A small robot's forearm turns about the elbow and carries the wrist's roll drive; measure x forward, y along the elbow axis and z up, from that axis on the centre plane. The elbow gear's 90 mm ring (twelve M3 on 84) seats at y 36, its shaft's 6804 bearing lies at y 28 to 35 with a fixed 15 mm cable tube behind, and the roll motor's 80 mm flange (twelve M3 on 74) seats at x 182, z 90, its 66 mm case pointing back; the upper arm's face is at y 62 and the wrist begins at x 209. Peak torques are 113 N m at the elbow and 56 N m in roll, an overrun puts 9 kN on a stop that runs in the upper arm's groove (radius 50.5, 11 wide, 8 deep) and stands 22.5° below straight back, fitters must reach the harness inside, and 600 are needed a year. A brake button's plate, 36 × 52 mm with four M3 on 27 × 43, is let into the top about x 91, y -2. The way in to the harness gets a cover (four M3 on 74 × 76), and the harness needs two cable brackets and an earth screw, M4 each.

Two gear seats at right angles have to be joined by a stiff, light body with room for a motor and cables. That is a hollow shell, which milling from solid could not empty well, so it is sand-cast in A356 around one core and milled at the seats.

- Walls are 5 mm. The roll motor's screws get a 10 mm bulkhead.
- A drafted hub carries the elbow gear, and a 7.5 mm cove blends it into the side.
- The bearing sits in a boss inside a ring groove, which leaves room for a retainer's flange and four M3 screws.
- A window of 56 × 78 mm, slanted at 32° behind the motor, supports the core and lets fingers reach the harness, whose brackets hang from its rim. A palm, about 85 mm wide, does not pass.
- The stop is a cast lug, 21 mm long and 9 mm wide. It enters the groove by 7.5 mm, so 9 kN act about 6 mm from its root: 54 N m over 9 × 21²/6 = 662 mm³ is 82 MPa, about half the yield after T6 treatment.

The model, in CadQuery:

```python
"""Forearm."""

import math
import cadquery as cq

FRONT = (1, 0, 0)
LEFT = (0, 1, 0)
UP = (0, 0, 1)


def sin(degrees):
    return math.sin(math.radians(degrees))


def cos(degrees):
    return math.cos(math.radians(degrees))


def tan(degrees):
    return math.tan(math.radians(degrees))


ELBOW_OFFSET = 90
A3_RANGE = (-120, 165)
DRAFT, LEAD_IN = 1.5, 0.5
SLIP = 0.04
RING_SLIP = 0.01
B6804_OUTSIDE, B6804_WIDTH = 32, 7
MARK_WIDTH, MARK_DEPTH, MARK_RUN = 2, 5, 8
LUG_RADIUS, LUG_WIDTH, LUG_LENGTH, LUG_HEIGHT = 50.5, 9, 21, 9.5
A3_TUBE_HOLE, A3_TUBE_DEPTH = 14.93, 21
GEAR_20_OUTSIDE, GEAR_20_PCD, GEAR_20_BOLTS, GEAR_20_HEIGHT = 90, 84, 12, 29
GEAR_17_OUTSIDE, GEAR_17_PCD, GEAR_17_BOLTS, GEAR_17_HEIGHT = 80, 74, 12, 26
PILOT_DEPTH = 3
MOTOR_A4_CASE, MOTOR_A4_FLANGE = 66, 4
RIM = 8
BULKHEAD = 10
ARM_FACE = 62
FOREARM_TOP, FOREARM_UNDER, FOREARM_HALF, FOREARM_EDGE, FOREARM_NOSE, FOREARM_WALL = 137, 44, 52, 16, 208, 5
FOREARM_SIDE = [(0, 0, 59), (115, FOREARM_UNDER - 50, -50), (260, FOREARM_UNDER + 30, 30), (260, FOREARM_TOP - 30, 30),
                (55, FOREARM_TOP - 95, 95)]
HUB_R, HUB_FACE, HUB_END, HUB_WALL, HUB_DRAFT = 64, ARM_FACE - 2, -46, 26, 4
HUB_BLEND, BLEND_RUN = 7.5, [(12, 3.5), (30, 0.9), (50, 0.2), (87, 0.2), (107, 0.9), (125, 3.5)]  # degrees round the hub, how far it has sunk
A3_GEAR_Y = ARM_FACE + PILOT_DEPTH - GEAR_20_HEIGHT
A3_GEAR = cq.Workplane(cq.Plane((0, A3_GEAR_Y, 0), FRONT, LEFT))
A4_DRIVE_X = FOREARM_NOSE + 1 + PILOT_DEPTH - GEAR_17_HEIGHT
A4_DRIVE = cq.Workplane(cq.Plane((A4_DRIVE_X, 0, ELBOW_OFFSET), LEFT, FRONT))
CAP_SLANT, CAP_CHORD = 32, 77
ELBOW_CAP = cq.Workplane(cq.Plane(
    (FOREARM_SIDE[-1][0] - CAP_CHORD * sin(CAP_SLANT), 0, FOREARM_SIDE[-1][1] + CAP_CHORD * cos(CAP_SLANT)),
    LEFT, (-sin(CAP_SLANT), 0, cos(CAP_SLANT))))
ELBOW_WINDOW = (56, 78)
BUTTON_FACE = cq.Workplane("XY", origin=(91, -2, FOREARM_TOP - 1))
BUTTON_PLATE, BUTTON_Y = (36, 52), -9
A3_TAP_DEPTH = A3_GEAR_Y - HUB_WALL
A3_BEARING_Z = -1 - B6804_WIDTH
A3_RETAINER_PCD = 57
A3_BOSS, A3_BOSS_TOP, A3_RECESS, A3_RECESS_Z = 40, -1.5, 66, -4.5
A3_LUG = cq.Workplane(cq.Plane((0, HUB_FACE, 0), (-cos(sum(A3_RANGE) / 2), 0, -sin(sum(A3_RANGE) / 2)), LEFT))
FOREARM_BRACKET_TAP, A4_PLUG_TAP, FOREARM_EARTH_TAP = (-36, 7), (36, 18), (35, 0)
FOREARM_MARKS = [(LEFT, (0, HUB_FACE, HUB_R - 5)), (FRONT, (FOREARM_NOSE, 0, FOREARM_TOP - 0.5))]


def wrap(circles, y, inset=0.0):
    """The outline at y that runs anticlockwise round circles (x, z, r) like a belt; a negative r is a hollow."""
    circles = [(cq.Vector(u, v), r - inset) for u, v, r in circles]
    ways = [math.atan2((b - a).y, (b - a).x) - math.acos((r - s) / (b - a).Length)
            for (a, r), (b, s) in zip(circles, circles[1:] + circles[:1])]
    outline = cq.Workplane("XZ", origin=(0, y, 0))
    for k, (centre, r) in enumerate(circles):
        start, end = ways[k - 1], ways[k]
        turn = (end - start) % math.tau - math.tau * (r < 0)
        first, middle, last = [(centre.x + r * math.cos(a), centre.y + r * math.sin(a)) for a in (start, start + turn / 2, end)]
        outline = outline.lineTo(*first) if k else outline.moveTo(*first)
        outline = outline.threePointArc(middle, last)
    return outline.close().val()


def spun(points):
    """A solid of revolution about the Y axis, from corners (radius, height[, corner radius])."""
    profile = cq.Sketch().polygon([p[:2] for p in points + points[:1]])
    for u, v, radius in (p for p in points if len(p) > 2):
        profile = profile.reset().vertices(cq.selectors.NearestToPointSelector((u, v, 0))).fillet(radius)
    return cq.Workplane("XY").placeSketch(profile.reset()).revolve(360, (0, 0, 0), (0, 1, 0))


def panel(length, width, corner):
    """A rounded rectangle about the origin."""
    return cq.Sketch().rect(length, width).vertices().fillet(corner).reset()


def beyond(at):
    """All that lies above a workplane."""
    return at.rect(600, 600).extrude(300)


def seat(at, d, depth):
    """A bore with a lead-in, sunk from a workplane."""
    r = d / 2
    tool = (
        cq.Workplane("XZ")
        .polyline([(0, -depth), (r, -depth), (r, -LEAD_IN), (r + LEAD_IN, 0), (0, 0)])
        .close()
        .revolve(360, (0, 0, 0), (0, 1, 0))
    )
    return tool.val().moved(cq.Location(at.plane))


def lug():
    """A piece of a ring, about the x axis."""
    half = math.degrees(LUG_LENGTH / 2 / LUG_RADIUS)
    inner, outer = LUG_RADIUS - LUG_WIDTH / 2, LUG_RADIUS + LUG_WIDTH / 2
    return (
        A3_LUG.moveTo(outer * cos(half), -outer * sin(half))
        .threePointArc((outer, 0), (outer * cos(half), outer * sin(half)))
        .lineTo(inner * cos(half), inner * sin(half))
        .threePointArc((inner, 0), (inner * cos(half), -inner * sin(half)))
        .close()
        .extrude(LUG_HEIGHT)
    )


def forearm_body(inset):
    """Both halves, drawn with draft from the middle, their far edges rounded."""
    depth = FOREARM_HALF - inset
    near = wrap(FOREARM_SIDE, 0, inset)
    far = wrap(FOREARM_SIDE, depth, inset + depth * tan(DRAFT))
    half = cq.Workplane(obj=cq.Solid.makeLoft([near, far], True)).faces(">Y").edges().fillet(FOREARM_EDGE - inset)
    return half.mirror("XZ", union=True)


def hub(inset, face):
    return spun([(0, HUB_END + inset), (HUB_R - 1.5 - inset, HUB_END + inset, 14 - inset), (HUB_R - inset, 0),
                 (HUB_R - inset - face * tan(HUB_DRAFT), face), (0, face)])


def hub_blend():
    """The cove between the hub and the forearm's side; at both ends it runs out into the rounded edges."""
    r, y, b = HUB_R - FOREARM_HALF * tan(HUB_DRAFT), FOREARM_HALF, HUB_BLEND
    cove = (
        cq.Workplane("XY")
        .moveTo(r + b, y)
        .threePointArc((r + 0.28 * b, y + 0.3 * b), (r - b * tan(HUB_DRAFT), y + b))
        .lineTo(r - 3, y - 3)
        .close()
        .val()
    )
    return cq.Solid.makeLoft([
        cove.moved(cq.Location((0, 0, 0), (0, 1, 0), -turn) * cq.Location((-sunk, -sunk, 0)))
        for turn, sunk in BLEND_RUN
    ])


forearm_skin = (
    forearm_body(0)
    .cut(beyond(cq.Workplane("YZ", origin=(FOREARM_NOSE, 0, 0))))
    .cut(beyond(ELBOW_CAP))
    .union(hub(0, HUB_FACE))
    .union(hub_blend())
)

tube_boss = A3_GEAR_Y - A3_TUBE_DEPTH
forearm_room = (
    forearm_body(FOREARM_WALL)
    .cut(beyond(A4_DRIVE.workplane(offset=-MOTOR_A4_FLANGE - BULKHEAD)))
    .cut(beyond(ELBOW_CAP.workplane(offset=-RIM)))
    .union(hub(FOREARM_WALL + 1, 44))
    .cut(spun([(0, tube_boss), (17, tube_boss), (23, HUB_WALL), (50, HUB_WALL, 4), (51, 40, 2), (62, 41), (66, HUB_FACE),
               (0, HUB_FACE)]))
    .union(ELBOW_CAP.workplane(offset=1).placeSketch(panel(*ELBOW_WINDOW, 12)).extrude(-RIM - 2))
)

forearm = (
    forearm_skin
    .cut(forearm_room)
    .cut(BUTTON_FACE.placeSketch(panel(BUTTON_PLATE[0] + 1, BUTTON_PLATE[1] + 1, 5)).extrude(3))
    .union(lug())
)

# A3: gear, bearing, retainer and tube
forearm = (
    forearm
    .cut(seat(A3_GEAR.workplane(offset=HUB_FACE - A3_GEAR_Y), GEAR_20_OUTSIDE, HUB_FACE - A3_GEAR_Y))
    .cut(A3_GEAR.polarArray(GEAR_20_PCD / 2, 180 / GEAR_20_BOLTS, 360, GEAR_20_BOLTS).circle(3 / 2).extrude(-A3_TAP_DEPTH))
    .cut(A3_GEAR.circle(A3_RECESS / 2).extrude(A3_BOSS_TOP))
    .cut(seat(A3_GEAR.workplane(offset=A3_BOSS_TOP), B6804_OUTSIDE + RING_SLIP, A3_BOSS_TOP - A3_BEARING_Z))
    .cut(A3_GEAR.workplane(offset=A3_BEARING_Z).circle((B6804_OUTSIDE - 4) / 2).extrude(-3.5))
    .cut(A3_GEAR.workplane(offset=A3_RECESS_Z).polarArray(A3_RETAINER_PCD / 2, 45, 360, 4)
         .circle(3 / 2).extrude(-A3_TAP_DEPTH - A3_RECESS_Z))
    .cut(A3_GEAR.circle(A3_TUBE_HOLE / 2).extrude(-A3_TUBE_DEPTH))
    .cut(A3_GEAR.circle(A3_RECESS / 2).circle((A3_BOSS - SLIP) / 2).extrude(A3_RECESS_Z))
)

# A4: gear and motor
A4_FLANGE = A4_DRIVE.workplane(offset=-MOTOR_A4_FLANGE)
forearm = (
    forearm
    .cut(seat(A4_DRIVE.workplane(offset=FOREARM_NOSE - A4_DRIVE_X), GEAR_17_OUTSIDE, FOREARM_NOSE - A4_DRIVE_X + MOTOR_A4_FLANGE))
    .cut(A4_FLANGE.circle((MOTOR_A4_CASE + 1) / 2).extrude(-BULKHEAD - 1))
    .cut(A4_FLANGE.polarArray(GEAR_17_PCD / 2, 180 / GEAR_17_BOLTS, 360, GEAR_17_BOLTS).circle(3 / 2).extrude(-BULKHEAD))
)

# elbow cap and button
forearm = (
    forearm
    .cut(ELBOW_CAP.rarray(74, 76, 2, 2).circle(3 / 2).extrude(-8))
    .cut(ELBOW_CAP.pushPoints([FOREARM_BRACKET_TAP, A4_PLUG_TAP, FOREARM_EARTH_TAP]).circle(4 / 2).extrude(-RIM))
    .cut(BUTTON_FACE.pushPoints([(0, BUTTON_Y)]).circle(24 / 2).extrude(-FOREARM_WALL - 1))
    .cut(BUTTON_FACE.rarray(BUTTON_PLATE[0] - 9, BUTTON_PLATE[1] - 9, 2, 2).circle(3 / 2).extrude(-FOREARM_WALL - 1))
)

# mastering notches
for way, spot in FOREARM_MARKS:
    forearm = forearm.cut(
        cq.Workplane(cq.Plane(spot, UP, way))
        .pushPoints([(MARK_RUN / 2, 0)])
        .slot2D(MARK_RUN + MARK_WIDTH, MARK_WIDTH)
        .extrude(-MARK_DEPTH)
    )

result = forearm
```
